A tilting welding table is hinged on two pins. This part holds the outer end of one pin on the machine's base. Four are needed a year.

Datum: the pin's axis, x forward, z up.
- Pin: 89.8 mm, for a 90 mm seat in line with a second one 150 mm inboard.
- Pin retainer on the outer face: two M12 screws at x ±40, z −68.
- Base cross tube, running across: front face x −190, rear face x −444, top z −273, underside z −578. Its upright walls are strong; its top wall must not be bent. Its corners are rounded to R 31.75.
- A 50.8 mm square bracing bar is welded up the outer face, centred at x 134.6, from z −578 to 120. A 25.4 mm gusset, 406 mm high from the bar's foot, ties it to the base's side beam.
- Load: 220 kN rearward while lifting, or 180 kN down at rest.
- The tilting frame has a rear face at x 320, up to z 120, which swings up 45° about the pin.

The rearward push acts 273 mm above the tube, so the joint must resist tipping as well as weight. I use one S355 plate, 63.5 mm thick, which seats the pin at 220,000 / (90 × 63.5) = 38 MPa.

The plate straddles the tube as a saddle, 120 mm high above it, with a leg down the rear face. It is welded to front, top and rear, so the load goes into both upright walls. The leg has a 2 mm gap for fitting. Level with the saddle's top, 153 mm below the pin, the plate is 375 mm wide and bends to about 23 MPa. Over the tube the saddle is only 120 mm high: if it alone carried the tipping to the rear wall, it would bend to 220,000 × 273 / (63.5 × 120² / 6) = 394 MPa, beyond the yield of S355. So the bracing bar must hold the plate's front edge down, 325 mm ahead of the tube, with 220,000 × 273 / 325 = 185 kN. That shears its gusset at 185,000 / (25.4 × 406) = 18 MPa. The stand must not be loaded before bar and gusset are welded.

The top is rounded to R 100 and clears the swinging frame by about 15 mm. It has a 95 mm eye.

The outline is milled, with two 8 mm holes to screw the plate down. The pin's bore is finished after welding, in line with the inboard seat.

CAD program (FreeCAD, mm):

```python
"""Hinge stand, drawn lying flat: y here is the brief's z, and z runs along the pin from the middle of the plate.

The places of outline and eye are given from the machine's origin, and moved to the pin's axis as they are drawn.
"""

from math import sin, tan
import FreeCAD as App
import Part
from FreeCAD import Vector

SIDES = (-1, 1)  # rear, front
PLATE_2_1_2 = 63.5
FLANGE_T = 22.225
BEAM_W = 254
REAR_BEAM_H = 304.8
REAR_BEAM_FACE, REAR_BEAM_TOP = -1300, FLANGE_T + REAR_BEAM_H
HINGE_X = -1110
HINGE_Z = 600
PIN_D = 90
STAND_T = PLATE_2_1_2
STAND_EYE_X = -1050
STAND_EYE_Z = 830
STAND_R = 100
STAND_EYE = 95
STAND_KNEE_Z, STAND_FOOT_X, STAND_FOOT_R = 665, -1325, 60
SADDLE_H, SADDLE_X, SADDLE_R, SADDLE_TOE_W, SADDLE_TOE_Z, SADDLE_GAP = 120, -1650, 120, 30, 54, 2  # the stand straddles the cross tube, and so loads both its upright walls
KEEPER_SCREW_X = 40
KEEPER_SCREW_Z = -68
HOLD_DOWN_D = 8  # for the screws that hold the plate down while it is milled
STAND_HOLD_DOWNS = [(-140, -520), (80, -520)]


def outline(*corners):
    """The edges through corners (x, y) or (x, y, radius), from the first corner to the last."""
    edges, last = [], Vector(*corners[0][:2], 0)
    for before, here, after in zip(corners, corners[1:], corners[2:]):
        point, radius = Vector(*here[:2], 0), sum(here[2:])
        if not radius:
            edges.append(Part.LineSegment(last, point).toShape())
            last = point
            continue
        back = (Vector(*before[:2], 0) - point).normalize()
        on = (Vector(*after[:2], 0) - point).normalize()
        half = back.getAngle(on) / 2
        start, end = [point + way * (radius / tan(half)) for way in (back, on)]
        middle = point + (back + on).normalize() * (radius / sin(half) - radius)
        edges.append(Part.LineSegment(last, start).toShape())
        edges.append(Part.Arc(start, middle, end).toShape())
        last = end
    edges.append(Part.LineSegment(last, Vector(*corners[-1][:2], 0)).toShape())
    return edges


def circles(points, d):
    """Cylinders through the plate's thickness, to cut the holes."""
    return [Part.makeCylinder(d / 2, STAND_T, Vector(x, y, -STAND_T / 2)) for x, y in points]


SADDLE_TOP, SADDLE_LEG_X = REAR_BEAM_TOP + SADDLE_H, REAR_BEAM_FACE - BEAM_W - SADDLE_GAP
SADDLE = [(STAND_FOOT_X, SADDLE_TOP, STAND_FOOT_R), (SADDLE_X, SADDLE_TOP, SADDLE_R), (SADDLE_LEG_X - SADDLE_TOE_W, SADDLE_TOE_Z), (SADDLE_LEG_X, SADDLE_TOE_Z),
          (SADDLE_LEG_X, REAR_BEAM_TOP, 20), (REAR_BEAM_FACE, REAR_BEAM_TOP, 20), (REAR_BEAM_FACE, FLANGE_T)]

left, right = STAND_EYE_X - STAND_R, STAND_EYE_X + STAND_R
corners = [(left, STAND_EYE_Z), (left, STAND_KNEE_Z + 30, 60), *SADDLE, (right, FLANGE_T), (right, STAND_EYE_Z)]
edges = outline(*[(x - HINGE_X, z - HINGE_Z, *r) for x, z, *r in corners])

# the round top, about the eye
eye = Vector(STAND_EYE_X - HINGE_X, STAND_EYE_Z - HINGE_Z, 0)
edges.append(Part.Arc(eye + Vector(STAND_R, 0, 0), eye + Vector(0, STAND_R, 0), eye - Vector(STAND_R, 0, 0)).toShape())

face = Part.Face(Part.Wire(edges))
face.translate(Vector(0, 0, -STAND_T / 2))
plate = face.extrude(Vector(0, 0, STAND_T))

holes = circles([(eye.x, eye.y)], STAND_EYE)
holes += circles([(0, 0)], PIN_D)
holes += circles(STAND_HOLD_DOWNS, HOLD_DOWN_D)
holes += circles([(s * KEEPER_SCREW_X, KEEPER_SCREW_Z) for s in SIDES], 12)

result = plate.cut(holes)
Part.show(result)
```
